On the back of a welding robot, a steel strip 5 mm thick and 28 mm wide slopes down at 45° and carries the torch cable in a strap. The strap would slide off the lower end. We need a stop on the strip's underside, 14 mm from that end, held by an M5 × 12 screw whose head bears on the upper side. The strap may pull with 150 N. It must not be cut, and neither must a hand that brushes past. Quantity: 400 a year, for a dusty shop with weld spatter.

The screw passes 5 mm of strip and has 7 mm left, so the knob is 7 mm high and the screw ends flush with it. An M5 thread runs right through.

At 14 mm across, it stays 7 mm short of the strip's end and leaves 4.5 mm of metal round the thread. The outer rim is rounded by 3 mm for strap and hand. Between the rounding and a small chamfer at the strip, 3.5 mm of straight side remains for the strap to lie against.

It is a plain round piece, turned and tapped off the bar in free-cutting steel, which breaks its chips well in a small thread. The load is slight: 150 N is far below what an M5 screw carries. After tumbling it is painted, since this steel rusts easily.

The part in build123d (millimetres):

```python
"""Stay knob, drawn upside down: z = 0 lies against the strip's underside, and z points away from the strip."""

from build123d import *

LEAD = -0.5  # lead-in chamfer: in an outline a third figure under 0 chamfers the corner, one over 0 rounds it
KNOB_D, KNOB_H = 14, 7
KNOB_PROFILE = [(5, 0), (KNOB_D, 0, LEAD), (KNOB_D, KNOB_H, 3), (5, KNOB_H)]


def outline(points):
    """A sketch through the points, with their corners rounded or chamfered."""
    with BuildSketch() as sketch:
        Polygon(*[p[:2] for p in points], align=None)
        for u, v, *size in points:
            if size:
                corner = sketch.vertices().sort_by_distance((u, v, 0))[0]
                fillet(corner, size[0]) if size[0] > 0 else chamfer(corner, -size[0])
    return sketch.sketch


def half_section(profile):
    """The sketch of a profile of (diameter, z)."""
    return outline([(d / 2, *rest) for d, *rest in profile])


def turn(profile, plane=Plane.XY, mode=Mode.ADD):
    """Revolves a profile about the plane's z."""
    return revolve(plane.location * Plane.XZ.location * half_section(profile), Axis(plane.origin, plane.z_dir), mode=mode)


def drill(*patterns, on=Plane.XY):
    """Cuts patterns of holes; on is where their own planes are counted from."""
    for h in patterns:
        mouth = [(h.seat[0], 3), (h.seat[0], -h.seat[1]), (h.d, -h.seat[1])] if h.seat[0] else [(h.sink, 0), (h.d, (h.d - h.sink) / 2)] if h.sink else [(h.d, 0)]
        step = [(h.core, -h.depth), (h.core, -h.drilled)] if h.drilled > h.depth else []
        tip = (0, -h.drilled - (0 if h.through else 0.18 * h.core))
        tool = turn([(0, mouth[0][1]), *mouth, (h.d, -h.depth), *step, tip], mode=Mode.PRIVATE)
        with Locations(*[on.location * h.plane.location * Pos(u, v) for u, v in h.points]):
            add(tool, mode=Mode.SUBTRACT)


def turned(profile, *holes):
    """A piece off the lathe, with its holes."""
    with BuildPart() as piece:
        turn(profile)
        drill(*holes)
    return piece.part


result = turned(KNOB_PROFILE)
```
